This is the soft cover on the hand lever of a pocket crimping tool.

The lever is a steel channel, open below: 13.6 mm wide, 1.2 mm thick. Measured from its front end:
- the walls are 9.8 mm deep at the end, 12.1 mm at 38 mm and 16.9 mm at 70 mm, back included;
- the back has 3 mm holes at 25, 50 and 75 mm.

Requirements:
- Cover the length that a hand holds, and the channel's edges. The hand pulls with up to 400 N.
- Stay on without glue.
- Seat a latch of 2 mm wire that crosses the back 9 mm from the front end and pulls with about 2 N. The latch is 23.5 mm wide inside.
- With the lever shut, the frame's towers stand 2.2 mm below the walls, near the front end; do not touch them.
- Further back the frame's sides, 16 mm apart inside, rise past the lever's walls. With the lever shut they are level with the walls' lower edges 79 mm from the front end, and 11 mm below the top of the back at 92 mm; do not touch them either.
- Damp air, dirty hands. 30,000 a year, in a shop without a dipping line.

With no dipping line, the grip is TPE moulded straight over the steel lever. The mould halves part along its lower edge and shut on bare steel behind it.

To stay on, it wraps the channel inside and out. The lining is a little over 1 mm thick and joins the outer skin through the three 3 mm holes, so the grip cannot slide off.

It is 97 mm long, enough for a hand, and runs 5 mm past the steel to a rounded nose. The skin is 1.8 mm thick on the back and about 1.7 mm at the sides. Upper edges of 5.5 mm radius spread the pull in the palm; there the skin thins to about 1 mm. Below the walls it hangs only 1.4 mm near the front, which leaves about 0.8 mm above the towers.

A groove 0.8 mm deep across the back seats the latch wire. The sides have 1° of draft. The rear edge is slanted, which keeps the grip over 4 mm clear of the frame's rising sides.

The model, in OpenSCAD:

```openscad
/* Grip. The origin is the lever's pivot: the lever's front end is at x = -150, its back faces +z. */

$fn = 96;
EPS = 0.01;

PIVOT = [153, 0, 28.5];
GUIDE_SIDE = 22.3;
DRAFT = 1;
SHUT = -2;
HANDLE_T = 1.2;
HANDLE_W = 13.6;
HANDLE_BEND = 1;
BACK_Z = 21.5;
BACK_FRONT = -150;
BACK_REAR = -1.5;
WALL_TOP = BACK_Z - HANDLE_T - HANDLE_BEND;
BELLY_X = 105.5;  // on the frame, with the lever shut: a corner of the walls' lower edge, behind the grip

// The point of the handle that lies at x, z of the frame when the handle stands at that angle.
function on_handle(angle, x, z) =
    let (dx = x - PIVOT.x, dz = z - PIVOT.z)
    [dx * cos(angle) - dz * sin(angle), dx * sin(angle) + dz * cos(angle)];

// side view of the handle, as far as the grip reaches
WALL = [
    [BACK_REAR, BACK_Z + EPS, 0],
    concat(on_handle(SHUT, BELLY_X, GUIDE_SIDE), 8),
    [-80, 5, 150],
    [-112, 9.8, 300],
    [BACK_FRONT, 11.7, 6],
    [BACK_FRONT, BACK_Z + EPS, 0]
];
HOLE_D = 3;
KEY_HOLES = [-75, -100, -125];  // the grip flows through them
GRIP_TOP = 23.3;
GRIP_W = 17.4;
GRIP_FRONT = -155;
GRIP_REAR = -58;
GRIP_R = 5.5;
GRIP_NOSE_R = 6.5;
GRIP_LINING = 1.2;
GRIP_EDGE = [
    [GRIP_REAR, GRIP_TOP + EPS, 0],
    [GRIP_REAR, WALL_TOP, 0],
    [-78, 3.5, 1],
    [-112, 8.5, 300],
    [GRIP_FRONT, 10.5, 9],
    [GRIP_FRONT, GRIP_TOP + EPS, 0]
];
GROOVE_X = -141;  // seat of the latch
GROOVE_DEPTH = 0.8;
WIRE_D = 2;

function unit(v) = v / norm(v);

// The arc of radius r that rounds corner p between its neighbours a and b.
function rounded(a, p, b, r, steps = 24) =
    let (
        u = unit(a - p),
        v = unit(b - p),
        half = acos(u * v) / 2,
        centre = p + unit(u + v) * r / sin(half),
        from = p + u * r / tan(half) - centre,
        to = p + v * r / tan(half) - centre,
        start = atan2(from.y, from.x),
        sweep = (atan2(to.y, to.x) - start + 540) % 360 - 180
    )
    [for (i = [0:steps]) let (t = start + sweep * i / steps) centre + r * [cos(t), sin(t)]];

function xy(row) = [row[0], row[1]];

// A face through corners [x, y, radius].
module outline(rows) {
    n = len(rows);
    polygon([
        for (i = [0:n - 1])
            each rows[i][2] == 0
                ? [xy(rows[i])]
                : rounded(xy(rows[(i + n - 1) % n]), xy(rows[i]), xy(rows[(i + 1) % n]), rows[i][2])
    ]);
}

// A side view, extruded across the lever.
module side(rows, width) {
    rotate([90, 0, 0])
        linear_extrude(width, center = true)
            outline(rows);
}

// A bar along the lever, its two upper edges rounded.
module bar(width, top, r) {
    translate([1.5 * BACK_FRONT, 0, 0])
        rotate([90, 0, 90])
            linear_extrude(-2 * BACK_FRONT)
                hull() {
                    for (s = [-1, 1])
                        translate([s * (width / 2 - r), top - r])
                            circle(r);
                    translate([-width / 2, -BACK_Z])
                        square([width, BACK_Z]);
                }
}

// A block on z = 0 with drafted sides, rounded corners and a rounded top edge.
module drafted_block(length, width, height, corner_r, top_r) {
    steps = $fn / 4;
    arc_z = height - top_r;
    arc_x = corner_r - arc_z * tan(DRAFT) - top_r / cos(DRAFT);
    hull()
        for (sx = [-1, 1], sy = [-1, 1])
            translate([sx * (length / 2 - corner_r), sy * (width / 2 - corner_r), 0])
                rotate_extrude()
                    polygon([
                        [0, 0],
                        [corner_r, 0],
                        for (i = [0:steps])
                            let (t = DRAFT + (90 - DRAFT) * i / steps)
                            [arc_x + top_r * cos(t), arc_z + top_r * sin(t)],
                        [0, height]
                    ]);
}

// The channel that the grip is moulded around.
module handle() {
    difference() {
        intersection() {
            side(WALL, 2 * HANDLE_W);
            bar(HANDLE_W, BACK_Z, HANDLE_BEND + HANDLE_T);
        }
        bar(HANDLE_W - 2 * HANDLE_T, BACK_Z - HANDLE_T, HANDLE_BEND);
        for (x = KEY_HOLES)
            translate([x, 0, BACK_Z / 2])
                cylinder(d = HOLE_D, h = BACK_Z / 2 + 1);
    }
}

// The hollow under the grip, inside its lining.
module grip_room() {
    roof = BACK_Z - HANDLE_T - GRIP_LINING;
    width = HANDLE_W - 2 * HANDLE_T - 2 * GRIP_LINING + 0.6;
    translate([BACK_FRONT / 2 + GRIP_LINING, 0, 0])
        drafted_block(-BACK_FRONT, width, roof, 3, 1);
}

module groove() {
    translate([GROOVE_X, 0, GRIP_TOP + WIRE_D / 2 - GROOVE_DEPTH])
        rotate([90, 0, 0])
            cylinder(d = WIRE_D, h = GRIP_W, center = true);
}

module grip() {
    difference() {
        intersection() {
            translate([GRIP_FRONT / 2, 0, 0])
                drafted_block(-GRIP_FRONT, GRIP_W, GRIP_TOP, GRIP_NOSE_R, GRIP_R);
            side(GRIP_EDGE, 2 * GRIP_W);
        }
        groove();
        grip_room();
        handle();
    }
}

grip();
```
